An incubator's signal connections and its lamp's starter face sideways through a window in its rear cover, on the left seen from behind. This panel holds them. Heights are from the window's lower end, depths rearward from the cabinet's flat back.

- The window is 218 mm high and 66 mm deep, in a wall whose inner face the panel touches. The cover's rear wall is 75 mm deep inside.
- M4 threads in the cabinet's back, 16 mm inward from that face, at heights −2 and 220. They are reached before the cover goes on.
- Alarm terminal: opening 10 × 30 mm upright, 19 deep, height 60.
- Blind grommet: 20 mm hole, 49 deep, height 60.
- Lamp starter socket: 24 mm round with flats 23 apart, 31 deep, height 24. Starters are twisted in by hand. The socket is on the 115 V lamp circuit, so the panel must be earthed.
- Interface card: opening 30 × 56 mm upright, 31 deep, height 133, with M3 nuts (4.2 mm shank) 21 mm to each side and 20 mm above and below its centre.
- Calibration gas: 9 mm hole, 31 deep, height 206.
- Spare: two 2.5 mm holes, 31 deep, heights 91 and 185.
- 3,000 a year.

All fittings face sideways but the threads are in the cabinet's back, so the panel is an angle with one fold. It is punched from 1 mm galvanised steel and folded; the snap-in fittings are made for sheet of that kind.

The foot is 26 mm wide and turns inward, under the cover. It puts two 4.5 mm holes over the M4 threads, where a driver reaches them before the cover goes on. A toothed washer under each screw's head cuts through the paint and earths the panel to the cabinet's back.

The upright wall is 238 mm high and 72 mm deep. It laps the window by 10 mm at each end and 6 mm at the rear, so no gap shows if the cover sits slightly off. It still ends 3 mm short of the cover's rear wall.

The starter's hole keeps the two flats, 23 mm apart across a 24 mm circle. In a round hole the socket would turn with the starter. The four holes round the card's opening are 4.2 mm, for M3 clinch nuts, so a card or a cover plate can be fitted from outside. One of them must close the opening before the mains is on, as mains wiring lies behind it.

The part in build123d (millimetres):

```python
"""Connection panel. The cabinet's back is y = 0 and depths run toward -y; the window's lower end is z = 440."""

from build123d import *

T = 1
COVER_X = 255
COVER_D = 76
LINK_Z = (440, 658)
SIDES = (-1, 1)


def rear(x, z, y=0):
    """A place on a face that looks to the rear; its z points out of the face."""
    return Plane((x, y, z), x_dir=(1, 0, 0), z_dir=(0, -1, 0)).location


def side(x, y, z):
    """A place on a face that looks away from the middle."""
    s = 1 if x > 0 else -1
    return Plane((x, y, z), x_dir=(0, s, 0), z_dir=(s, 0, 0)).location


PANEL_X = COVER_X - T
LINK_SCREWS = [rear(-238, z) for z in (LINK_Z[0] - 2, LINK_Z[1] + 2)]
BLANK = side(-PANEL_X, -31, 573)
BLANK_SCREWS = [BLANK * Pos(u * 21, v * 20) for u in SIDES for v in SIDES]
ALARM, BLIND, STARTER = side(-PANEL_X, -19, 500), side(-PANEL_X, -49, 500), side(-PANEL_X, -31, 464)


def strip(axis, start, end, t, *points, r=None):
    """A bent strip from start to end along an axis; points follow one face, and the metal lies to their left."""
    plane, way = {"x": (Plane.YZ, 1), "y": (Plane.XZ, -1), "z": (Plane.XY, 1)}[axis]
    near = [Vector(p) for p in points]
    left = [Vector(0, 0, 1).cross(b - a).normalized() for a, b in zip(near, near[1:])]
    mitres = [left[0], *[(a + b) / (1 + a.dot(b)) for a, b in zip(left, left[1:])], left[-1]]
    far = [p + m * t for p, m in zip(near, mitres)]
    with BuildPart() as part:
        with BuildSketch(plane.offset(way * start)) as edge:
            Polygon(*near, *far[::-1], align=None)
            for k in range(1, len(near) - 1):
                outer, inner = (near[k], far[k]) if left[k - 1].cross(left[k]).Z > 0 else (far[k], near[k])
                for corner, radius in ((outer, (r or t) + t), (inner, r or t)):
                    fillet(edge.vertices().sort_by_distance(corner)[0], radius)
        extrude(amount=end - start, dir=plane.z_dir * way)
    return part.part


def holes(places, d, depth=4):
    with Locations(*places):
        Hole(d / 2, depth)


def keyed_hole(place, d, flats):
    """Two flats keep the fitting from turning."""
    with BuildSketch(Plane(place)) as hole:
        Circle(d / 2)
        Rectangle(d, flats, mode=Mode.INTERSECT)
    extrude(hole.sketch, amount=T, both=True, mode=Mode.SUBTRACT)


with BuildPart() as panel:
    add(strip("z", LINK_Z[0] - 10, LINK_Z[1] + 10, T, (-228, 0), (-PANEL_X, 0), (-PANEL_X, 4 - COVER_D)))
    holes(LINK_SCREWS, 4.5)
    holes(BLANK_SCREWS, 4.2)
    holes([BLANK * Pos(0, 73)], 9)  # calibration gas
    holes([BLANK * Pos(0, 52), BLANK * Pos(0, -42)], 2.5)
    holes([BLIND], 20)
    keyed_hole(STARTER, 24, 23)
    with Locations(BLANK):
        Box(30, 56, 4, mode=Mode.SUBTRACT)  # for an interface card
    with Locations(ALARM):
        Box(10, 30, 4, mode=Mode.SUBTRACT)

result = panel.part
```
